This is the channel of a one-unit rack duct for patch cords; a separate cover closes its front. Sizes run from the rails' front face, at the middle of the unit.

- Rack: EIA-310-D, panel 482.6 x 43.66 mm, M5 or M6 fixings at ±232.55 mm, mid-height.
- Cover: its inner face stops 60 mm out. Its flanges' inner faces are 20.63 mm above and below the middle and reach back to 51.2 mm.
- Four rigid tongues on the cover, 6 mm wide, at ±226 mm: 35-degree ramps, tips 57.75 mm out and 17.83 mm from mid-height. They must latch without rattle and let go at 10 to 40 N an end.
- Cords of 6 mm enter above and below, at least every 50 mm, without unplugging. Plugs of 11.7 x 6.6 mm pass to the rear.
- 50 N of cords on the lower side, no lasting bend.
- Dry room, bare hands.
- 20,000 a year.

The cover's tongues are rigid, so this piece has to supply the spring. I fold it from 1.2 mm DC01 steel as a U whose end fingers, 21.3 mm wide, flex inward.

The walls lean in by 2 degrees. The web keeps the full 43.66 mm, while the finger tips sit 0.7 mm inside the cover's flanges. Each end finger has a 9 mm window for a tongue. The crest of its front edge is 18.83 mm from mid-height, so a tongue presses the finger in by 1.0 mm as it passes. The edge then slopes at 30 degrees. It holds the finger 0.5 mm in, which stops rattle, and lets the cover go under a pull.

T-fingers at 45 mm pitch leave 10 mm throats for the cords. Three 122 x 22 mm ovals pass plugs. The mounting slots are 10 x 7 mm.

A progressive die with coined bends suits 20,000 a year and holds the wall angle that the latch depends on. The folded part is then powder-coated black, as bare DC01 rusts where hands touch it. The sizes here are those of the bare metal.

The part in CadQuery (millimetres):

```python
"""Body. Origin: middle of the web's back. The fingers point to -y."""

import cadquery as cq
from math import cos, radians, sin, tan

SHEET = 1.2  # stock gauge of both pieces
BEND_R = 1.0  # inside, on every bend
OUTER_R = BEND_R + SHEET
PUNCH_R = SHEET / 2  # corners of the small cut-outs
LENGTH, HEIGHT = 482.6, 43.66  # EIA-310-D 1U panel: of the web, and of the cover too
DEPTH = 60
TOE = 2  # degrees: the walls lean in, so that the cover's flanges stay within the unit
LIP, LIP_ANGLE = 4.5, 15  # flat of the lip on every finger, which leans forward and leads the cover on
NOSE = OUTER_R * cos(radians(LIP_ANGLE)) + LIP * sin(radians(LIP_ANGLE))  # from the lips' front to the centre of their bend
WALL = (DEPTH - NOSE - OUTER_R) / cos(radians(TOE))  # flat between its two bends
TIP = HEIGHT / 2 - WALL * sin(radians(TOE))  # from the duct's middle to the outside of a finger's tip
SLOT_PITCH = 465.1  # EIA-310-D, middle hole of the unit
SLOT_L, SLOT_W = 10, 7  # the usual 19-inch panel slot, for an M5 or M6 rack screw
OVALS, OVAL_PITCH, OVAL_L, OVAL_W = 3, 142, 122, 22
WINDOWS, FINGER_PITCH = 10, 45
STEM, THROAT = 10, 10
ROOT, HEAD = 10, 10  # depth of the strip along the web, and of a finger's head
WINDOW_R, HEAD_R = 3, 2
WINDOW_W, WINDOW_D = FINGER_PITCH - STEM, DEPTH - ROOT - HEAD
LATCH_PITCH = 452
LATCH_W, LATCH_D = 9, 7.5
SILL_ANGLE = 30  # slope of the window's front edge: half is the lip's lean, and the die coins the rest
TONGUE_W = 6
TONGUE_GAP = 2.5
CUT_W = TONGUE_W + 2 * TONGUE_GAP


def sheet_edges(piece):
    """The edges that run through the sheet."""
    return piece.edges().filter(lambda e: e.geomType() == "LINE" and abs(e.Length() - SHEET) < 0.01)


def latch_corners(piece):
    """Those at the corners of the four latch cut-outs."""
    return sheet_edges(piece).filter(lambda e: abs(abs(e.Center().x) - LATCH_PITCH / 2) < CUT_W)


def polar(centre, radius, angle):
    """The point at a distance and an angle from another."""
    return (centre[0] + radius * cos(radians(angle)), centre[1] + radius * sin(radians(angle)))


# Web, two walls and two lips
heel = (-OUTER_R, HEIGHT / 2 - OUTER_R)  # centres of the two bends
nose = (NOSE - DEPTH, TIP - OUTER_R)
wall_a, lip_a = 90 + TOE, 180 - LIP_ANGLE  # where the bends meet the wall and the lip
body = (
    cq.Workplane("YZ")
    .moveTo(0, 0)
    .lineTo(*polar(heel, OUTER_R, 0))
    .threePointArc(polar(heel, OUTER_R, wall_a / 2), polar(heel, OUTER_R, wall_a))
    .lineTo(*polar(nose, OUTER_R, wall_a))
    .threePointArc(polar(nose, OUTER_R, (wall_a + lip_a) / 2), polar(nose, OUTER_R, lip_a))
    .lineTo(*polar(polar(nose, OUTER_R, lip_a), LIP, lip_a + 90))
    .lineTo(*polar(polar(nose, BEND_R, lip_a), LIP, lip_a + 90))
    .lineTo(*polar(nose, BEND_R, lip_a))
    .threePointArc(polar(nose, BEND_R, (wall_a + lip_a) / 2), polar(nose, BEND_R, wall_a))
    .lineTo(*polar(heel, BEND_R, wall_a))
    .threePointArc(polar(heel, BEND_R, wall_a / 2), polar(heel, BEND_R, 0))
    .lineTo(-SHEET, 0)
    .close()
    .extrude(LENGTH / 2, both=True)
    .mirror("XY", union=True)
)

# Latch windows
latches = (
    cq.Workplane("YZ", origin=(LATCH_PITCH / 2, -DEPTH, TIP - OUTER_R))
    .polyline([(0, NOSE * tan(radians(SILL_ANGLE))), (NOSE, 0), (LATCH_D, 0), (LATCH_D, LIP), (0, LIP)])
    .close()
    .extrude(LATCH_W / 2, both=True)
    .mirror("YZ", union=True)
    .mirror("XY", union=True)
)
body = latch_corners(body.cut(latches)).fillet(PUNCH_R)

# Cable windows and their throats, through both walls; the fingers' heads and lips are rounded
throat = (
    cq.Workplane("XY")
    .center(0, -ROOT - WINDOW_D / 2 - DEPTH / 2)
    .rect(THROAT, DEPTH)
    .extrude(HEIGHT, both=True)
)
window = (
    cq.Workplane("XY")
    .center(0, -ROOT - WINDOW_D / 2)
    .rect(WINDOW_W, WINDOW_D)
    .extrude(HEIGHT, both=True)
    .edges("|Z")
    .fillet(WINDOW_R)
    .union(throat)
    .edges("|Z")
    .edges(cq.selectors.BoxSelector((-THROAT, -DEPTH, -HEIGHT), (THROAT, -ROOT, HEIGHT)))
    .fillet(HEAD_R)
)
windows = (
    cq.Workplane("XY")
    .rarray(FINGER_PITCH, 1, WINDOWS, 1)
    .eachpoint(lambda loc: window.val().moved(loc))
)
body = sheet_edges(body.cut(windows)).edges("<Y").fillet(HEAD_R)

# Pass-through ovals and mounting slots in the web
slots = (
    cq.Workplane("XZ")
    .rarray(OVAL_PITCH, 1, OVALS, 1)
    .slot2D(OVAL_L, OVAL_W)
    .rarray(SLOT_PITCH, 1, 2, 1)
    .slot2D(SLOT_L, SLOT_W)
    .extrude(SHEET)
)
body = body.cut(slots)

result = body
```
